One shaft turns the pickup wheel and the stirrers that feed balls in a table tennis robot. Positions are along its axis, from the middle of the pickup wheel.

- Runs at 36 rpm in a sintered bush of 6 mm bore, from 20 to 33.5 mm.
- Drives a pickup hub that ends at 8 mm. Left of it a loose spacer reaches to -45.5 mm, then comes a stirrer hub.
- Driven by a gear from 33.7 to 50.5 mm, which a second stirrer hub follows.
- An M3 screw at each end clamps its stack of hubs. The hubs' inner floors lie at -62.7 and 67.7 mm, and the shaft mustn't touch them.
- All hubs are turned without slip. Peak torque is 0.8 N m; a stirrer may push sideways with 2.6 N.
- 10,000 a year.

A plain 6 mm bar fits the bush and needs no steps. Free-cutting steel turns and taps fast, and grinding gives the bush a smooth journal.

Instead of shoulders or keys I mill one flat from each end, 2.3 mm from the axis. The flats drive the hubs, and where they end, at 8 and 33.7 mm, they stop the pickup hub and the gear. Between them the shaft stays round for the bush.

It is 130 mm long, from -62.5 to 67.5 mm, which leaves 0.2 mm before each hub floor, so that the screws clamp the hubs and not the shaft. M3 threads 8 mm deep take them.

Taken as a 5.3 mm round at the flat, 0.8 N m gives 800 / 29.2 = 27.4 MPa. A stirrer's 2.6 N, some 80 mm out from the bush, adds about 14 MPa in bending. Both are low for this steel.

CAD program (FreeCAD, mm):

```python
"""Feed shaft."""

import FreeCAD as App
import Part
from FreeCAD import Vector

SHAFT_D = 6
SHAFT_FLAT = 2.3
SHAFT_X = (-62.5, 8, 33.7, 67.5)


def turned(*profile):
    """The solid of a profile (radius, z) about z."""
    points = [Vector(radius, 0, z) for radius, z in profile]
    face = Part.Face(Part.makePolygon(points + points[:1]))
    return face.revolve(Vector(0, 0, 0), Vector(0, 0, 1), 360)


SHAFT_TAP_DEPTH, SHAFT_DRILL_DEPTH = 8, 11


def make_feed_shaft():
    start, shoulder, gear, end = SHAFT_X
    r = SHAFT_D / 2
    shaft = turned((0, start), (r - 0.3, start), (r, start + 0.3), (r, end - 0.3), (r - 0.3, end), (0, end))
    for face, stop, way in ((start, shoulder, 1), (end, gear, -1)):
        flat = Part.makeBox(r + 1 - SHAFT_FLAT, 2 * r, abs(stop - face), Vector(SHAFT_FLAT, -r, min(face, stop)))
        tap = Part.makeCylinder(3 / 2, SHAFT_TAP_DEPTH, Vector(0, 0, face), Vector(0, 0, way))
        drill = Part.makeCylinder(2.5 / 2, SHAFT_DRILL_DEPTH, Vector(0, 0, face), Vector(0, 0, way))
        shaft = shaft.cut(flat).cut(tap).cut(drill)
    return shaft.removeSplitter()


result = make_feed_shaft()
Part.show(result)
```
